This is the top deck of a six-rotor aircraft's hub, 30 mm above a matching lower deck. Positions are in mm from the hub's centre, x forward, and repeat in all four quadrants unless signed.

- M3 screws: (17, 60), (17, 98), (94, 12), (35.5, 98.5), (104, 39.8), (108.5, 32).
- Folding arms: 6 mm pivots at (48.5, 28) and 8 mm lock screws at (87, 69.3).
- Rubber dampers with 6.5 mm necks in a 2 mm deck: (19, 47).
- Battery socket: two M3 threads at (-76, ±15).
- A 68 x 48 mm circuit board must lift out through the middle. A ring 112 x 80 mm outside lies round that opening.
- A module's leads pass at (+72, +5) only.
- Each folding arm loads the hub with about 250 N at radius 110 and 220 N the other way at its pivot.
- Outdoor use; 200 a year.

The deck ties the arm roots together but must still give access to the board below. I use 2 mm 7075-T6, which suits the dampers and is strong for its weight.

Laser cutting makes the outline, 214 mm wide, without a dedicated tool. The pivot holes, 6.1 mm, and the 4.2 mm seats for two self-clinching M3 standoffs are drilled in a jig, because their fit matters more than that of the 3.4 mm screw holes. The lock screws get 8.4 mm.

The middle opening is 84 x 66 mm. Its corners are cut off by 14 mm, which leaves metal near the pivots and still clears the board. A 22 x 16 mm window at the front passes the module's leads. It is repeated at the rear, and further windows at the sides and between the arms save weight. Inside corners are rounded by 4 mm. Tumbling removes the burrs, and anodising protects the plate outdoors.

The part in CadQuery (millimetres):

```python
"""Upper plate."""

import math
import cadquery as cq

M3_HOLE = 3.4
ROTORS = [("front left", 30, -1, 52, 1), ("left", 90, 1, 127, 0), ("rear left", 150, -1, 98, -1),
          ("rear right", 210, 1, 148, 1), ("right", 270, -1, 130, 0), ("front right", 330, 1, 165, -1)]
FOLDING = [k for k, rotor in enumerate(ROTORS) if rotor[4]]
PLATE = 2
PLATE_CORNER = 4
HUB_QUARTER = [(106, 20), (120, 29), (96, 72), (93, 88), (72, 88), (44, 107)]
HUB_WINDOW = [(38, 54), (72, 66), (44, 86)]
END_WINDOW_X, END_WINDOW, SIDE_WINDOW_Y, SIDE_WINDOW = 74, (22, 16), 79, (14, 20)
SPACER_D, LANCE_CLAMP_X, SADDLE_PITCH = 6, 94, 24
RING_IN = (84, 66)
RING_BEVEL = 14
BOARD_STANDOFF = (4.2, 6)
ARM_D = 25
CLAMP_Y = (60, 98)
CLAMP_PITCH = 34
PIVOT_R = 56
PIVOT_HOLE = 6.1
FOLD = 58
STOP_ALONG = 70
CLIP_R = 110
CLIP_SCREWS = (-17.5, -26.5)
CLIP_PLAY = 0.05
LOCK_D = 8
LOCK_HOLES = (8.2, 8.4)
LOCK_Y = ARM_D / 2 + CLIP_PLAY + LOCK_D / 2
SOCKET_X = -76
SOCKET_PITCH = 30
DAMPER_NECK = 6.5
DAMPER_AT = (19, 47)


def polar(radius, angle, side=0):
    """A point at that radius and bearing, moved sideways to the left."""
    c, s = math.cos(math.radians(angle)), math.sin(math.radians(angle))
    return radius * c - side * s, radius * s + side * c


def four(x, y):
    return [(x, y), (-x, y), (-x, -y), (x, -y)]


def pair(x, y):
    return [(x, y), (x, -y)]


PIVOTS = [polar(PIVOT_R, ROTORS[k][1]) for k in FOLDING]
STOPS = [tuple(p + q for p, q in zip(pivot, polar(STOP_ALONG, ROTORS[k][1] + ROTORS[k][4] * FOLD, ROTORS[k][4] * (ARM_D + SPACER_D) / 2))) for k, pivot in zip(FOLDING, PIVOTS)]
CLIP_HOLES = [polar(CLIP_R, ROTORS[k][1], ROTORS[k][4] * y) for k in FOLDING for y in CLIP_SCREWS]
LOCKS = [polar(CLIP_R, ROTORS[k][1], ROTORS[k][4] * LOCK_Y) for k in FOLDING]
POSTS, OUTER_CLAMP_HOLES = four(CLAMP_PITCH / 2, CLAMP_Y[0]), four(CLAMP_PITCH / 2, CLAMP_Y[1])
LANCE_HOLES = pair(LANCE_CLAMP_X, SADDLE_PITCH / 2) + pair(-LANCE_CLAMP_X, SADDLE_PITCH / 2)
HUB_HOLES = STOPS + CLIP_HOLES + POSTS + OUTER_CLAMP_HOLES + LANCE_HOLES
SOCKET_HOLES = pair(SOCKET_X, SOCKET_PITCH / 2)


def hub_plate():
    """A hub plate with its lightening windows."""
    half = HUB_QUARTER + [(-x, y) for x, y in HUB_QUARTER[::-1]]
    plate = cq.Workplane("XY").polyline(half + [(x, -y) for x, y in half[::-1]]).close().extrude(PLATE)
    for sx, sy in four(1, 1):
        window = cq.Workplane("XY").polyline([(sx * x, sy * y) for x, y in HUB_WINDOW]).close().extrude(PLATE)
        plate = plate.cut(window)
    end_windows = cq.Workplane("XY").pushPoints([(END_WINDOW_X, 0), (-END_WINDOW_X, 0)]).rect(*END_WINDOW).extrude(PLATE)
    side_windows = cq.Workplane("XY").pushPoints(pair(0, SIDE_WINDOW_Y)).rect(*SIDE_WINDOW).extrude(PLATE)
    return plate.cut(end_windows).cut(side_windows).edges("|Z").fillet(PLATE_CORNER)


def ring_opening():
    return (
        cq.Workplane("XY")
        .rect(*RING_IN)
        .extrude(PLATE)
        .edges("|Z")
        .chamfer(RING_BEVEL)
        .edges("|Z")
        .fillet(PLATE_CORNER)
    )


result = (
    hub_plate()
    .cut(ring_opening())
    .faces(">Z")
    .workplane(origin=(0, 0, 0))
    .pushPoints(HUB_HOLES)
    .hole(M3_HOLE)
    .pushPoints(SOCKET_HOLES)
    .hole(BOARD_STANDOFF[0])
    .pushPoints(LOCKS)
    .hole(LOCK_HOLES[1])
    .pushPoints(PIVOTS)
    .hole(PIVOT_HOLE)
    .pushPoints(four(*DAMPER_AT))
    .hole(DAMPER_NECK)
)
```
